The rear cover of a sheet-steel computer housing is held by M5 × 8 button screws and comes off for every service. It is 2 mm thick and has two rows of three holes, at the middle and 250 mm to either side. This part gives one row its threads; one sits on the floor and one under the top, 40 a year in all. The housing is 596 mm wide inside, with bends of 2 mm inside radius at the upper corners. Each row lies 10 mm from the inner face of the floor or top. The part's rear face backs the cover.

The threads are used again and again, and 2 mm sheet would hold only two or three turns of M5. A flat steel bar, 20 × 5 mm, gives six turns. With the 2 mm cover, an 8 mm screw stands out by just 1 mm behind it.

S235 welds straight to the housing's steel sheet. The bar is sawn to 588 mm, which leaves 4 mm at each end and clears the upper bends. Its 20 mm height puts the threads on the middle line, 10 mm from floor or top, so the same bar serves both rows. The three holes are drilled and tapped through in a jig at −250, 0 and 250 mm.

The part in build123d (millimetres):

```python
"""Box bar."""

import math
from build123d import *

BOX = (600, 424, 410)
BOX_SHEET = 2
BOX_BAR = (5, 20)
BOX_BAR_SCREWS = (-250, 0, 250)
CUT = Mode.SUBTRACT
UP, DOWN = (Align.CENTER, Align.CENTER, Align.MIN), (Align.CENTER, Align.CENTER, Align.MAX)
ORIGIN = ((0, 0),)


def on_y(y, way=-1):
    """The plane at y with the coordinates (x, z); turned round, (-x, z)."""
    return Plane((0, y, 0), (-way, 0, 0), (0, way, 0))


def on_z(z, way=1):
    """The plane at z with the coordinates (x, y); turned round, (x, -y)."""
    return Plane((0, 0, z), (1, 0, 0), (0, 0, way))


def rounded(u0, u1, v0, v1, r=0):
    return [(u0, v0, r), (u1, v0, r), (u1, v1, r), (u0, v1, r)]


def outline(plane, corners):
    """A polygon; a corner (u, v, r) is rounded."""
    with BuildSketch(plane) as sketch:
        Polygon(*[tuple(c[:2]) for c in corners], align=None)
        for u, v, r in [c for c in corners if len(c) == 3 and c[2]]:
            fillet(sketch.vertices().sort_by_distance((u, v, 0))[0], r)
    return sketch.sketch


def prism(plane, corners, depth, mode=Mode.ADD):
    extrude(outline(plane, corners), abs(depth), dir=plane.z_dir * math.copysign(1, depth), mode=mode)


def block(x, y, z, r=0, mode=Mode.ADD):
    prism(on_z(z[0]), rounded(*x, *y, r), z[1] - z[0], mode)


def disc(plane, d, height, points=ORIGIN, mode=Mode.ADD):
    with Locations(*[plane.location * Pos(*p) for p in points]):
        Cylinder(d / 2, abs(height), align=UP if height > 0 else DOWN, mode=mode)


def holes(plane, points, d, depth):
    disc(plane, d, -depth, points, CUT)


(thick, height), half = BOX_BAR, BOX[0] / 2 - 3 * BOX_SHEET
with BuildPart() as bar:
    block((-half, half), (-thick, 0), (-height / 2, height / 2))
    holes(on_y(0, 1), [(x, 0) for x in BOX_BAR_SCREWS], 5, thick)

result = bar.part
```
